On a robot's lifting slide, one piece must clamp the tool spindle's bearings, take the lifting screw's nut and carry the motor that turns the tool. In mm from the spindle's axis and its housing's top: the housing has M4 threads at ±19 across and ±14 deep and 4 mm pins at ±20.5, the upper bearing is 32 outside, and a 25 lock nut turns above it; the ball nut, 24 in body, stands 54 right and 25 behind, its flange below with four M4 screws on a 32 circle; the motor, 42 square with a 22 pilot, M3 on 31 and a 24 shaft, hangs 54.2 right and 17.1 ahead, its belt 34.35 up and tensioned ±1.5. A switch sits 27 ahead (M3, ±8), its lead going down through a 4.5 sleeve; its vane turns with the spindle, 27.8 in radius and from 14 up. Another vane stands 32.5 behind (M2.5, 16 and 22 right); the cover is 39.8 ahead and 81.8 right, the head's plate 44 behind. On that plate are the slide's rail, 15 wide and 10 high, in line with the spindle, and two rubber end stops, 12 across and 14 long, which the piece meets: one 25 right, below it, and one 75 right, above it; nut thrust reaches 678 N; 300 a year.

The belt runs 34.35 mm above the housing, but the motor's shaft is only 24 mm long. Hung from the plate's underside, the motor would not reach it. I therefore raise its seat to a 4 mm web, 18 to 22 mm up, which puts the belt 16.35 mm along the shaft. Slots in the web give the belt its 3 mm of adjustment.

The rest is a 10 mm plate. Its weakest section is beside the motor's pocket, where 36.5 mm of full thickness remain. There 678 N at 22.5 mm gives 15.3 N m, and about 25 MPa, which is low for 6061-T6.

The spindle hole is 27.5 mm: it clears the lock nut and still covers the bearing's outer ring. The ball nut's bore is 24.5 mm, so the nut can settle on the screw's line before it is tightened.

It is milled from plate, underside first, because that face sits on the housing.

CAD program (CadQuery, mm):

```python
"""Bridge plate."""

import math
import cadquery as cq

RAIL_15 = dict(length=220, w=15, h=10, pitch=40, top=16, gap=4, block=(42.1, 32), holes=(20, 25), deep=4)  # miniature rail, size 15
NEMA_17 = dict(side=42, holes=31, pilot=22, shaft=5, out=24)  # NEMA 17 flange
SWITCH_HOLES = 16
SWITCH_AHEAD = 16
SLEEVE_D = 4.5
VANE_HOLES = (7, 13)
BACK_FACE = 44
Z_UP = 9
SLIDE_Z = 614
SLIDE_H = 90
SLIDE_BACK = BACK_FACE - RAIL_15["top"]
BRIDGE_Z, BRIDGE_T, BRIDGE_SCREWS, BRIDGE_DOWELS = SLIDE_Z + SLIDE_H, 10, (38, 28), 41
R_SEAT_ZS, R_SEAT_CORNER = (18, 22), (29, 10.5)  # raised, so that the belt runs on the motor's shaft, 16 from its face
R_CENTRES, R_ANGLE, VANE_R = 56.8, -17.5, 27  # centres for a belt of 80 teeth
SCREW_AT = (54, 25)
NUT_PCD = 32
NUT_WAY = 24.5  # the ball nut floats in it, and finds the screw's line before its flange is screwed tight
Z_SWITCH_AT, Z_VANE_Y = (29, BRIDGE_Z + BRIDGE_T + Z_UP + SWITCH_AHEAD), 32.5
R_MOTOR_AT = (R_CENTRES * math.cos(math.radians(R_ANGLE)), R_CENTRES * math.sin(math.radians(R_ANGLE)))
CLEAR = {2.5: 2.9, 3: 3.4, 4: 4.5, 5: 5.5, 6: 6.6}
SINK_D = {3: 6.5, 4: 8, 5: 9.5, 6: 11}
DOWEL_SLIP = 4.02
LEAD_IN = 0.5


def half(size):
    return -size / 2, size / 2


def square(across, along, at=(0, 0)):
    """Four points on a rectangle."""
    return [(at[0] + x, at[1] + y) for x in half(across) for y in half(along)]


def block(z, height, *corners):
    """A prism on a polygon; a corner (x, y, r) is rounded."""
    body = cq.Workplane("XY", origin=(0, 0, z)).polyline([corner[:2] for corner in corners]).close().extrude(height)
    for x, y, *radius in corners:
        if radius:
            body = body.edges(cq.selectors.NearestToPointSelector((x, y, z + height / 2))).fillet(radius[0])
    return body


NUT_HOLES = square(NUT_PCD / math.sqrt(2), NUT_PCD / math.sqrt(2), at=SCREW_AT)
R_SWITCH_HOLES = [(0, y - VANE_R) for y in half(SWITCH_HOLES)]
R_MOTOR_HOLES = square(NEMA_17["holes"], NEMA_17["holes"], R_MOTOR_AT)

(left, back), right, front = R_SEAT_CORNER, 79, -39
plate = block(
    0, BRIDGE_T,
    (-25, front, 6), (right, front, 7), (right, 42, 2), (11, 42, 2), (11, SLIDE_BACK, 6), (-25, SLIDE_BACK, 2),
)

# the R motor's seat, with slots to tension its belt
seat = block(
    BRIDGE_T, R_SEAT_ZS[1] - BRIDGE_T,
    (left, front), (right, front, 7), (right, back), (left, back, 3),
)
pocket = block(
    0, R_SEAT_ZS[0],
    (left + 2.5, front - 1), (right + 1, front - 1), (right + 1, back - 5), (left + 2.5, back - 5, 6),
)
slots = (
    cq.Workplane("XY")
    .pushPoints([R_MOTOR_AT])
    .slot2D(3 + NEMA_17["pilot"] + 0.3, NEMA_17["pilot"] + 0.3)
    .pushPoints(R_MOTOR_HOLES)
    .slot2D(3 + CLEAR[3], CLEAR[3])
    .extrude(R_SEAT_ZS[1])
)
plate = plate.union(seat).cut(pocket).cut(slots)

plate = (
    plate.copyWorkplane(cq.Workplane("XY", origin=(0, 0, BRIDGE_T)))
    .pushPoints([(0, 0)]).hole(27.5)
    .pushPoints([(x, 0) for x in half(BRIDGE_DOWELS)]).hole(DOWEL_SLIP)
    .pushPoints([SCREW_AT]).hole(NUT_WAY)
    .pushPoints(NUT_HOLES).hole(4)
    .pushPoints(square(*BRIDGE_SCREWS)).cboreHole(CLEAR[4], SINK_D[4], 4.5)
    .pushPoints(R_SWITCH_HOLES).hole(3)
    .pushPoints([(0, -VANE_R)]).hole(SLEEVE_D)
    .pushPoints([(Z_SWITCH_AT[0] - x, Z_VANE_Y) for x in VANE_HOLES]).hole(2.5)
)

# the lead-in of the nut's bore
result = plate.edges("%CIRCLE").edges(cq.selectors.NearestToPointSelector((*SCREW_AT, 0))).chamfer(LEAD_IN)
```
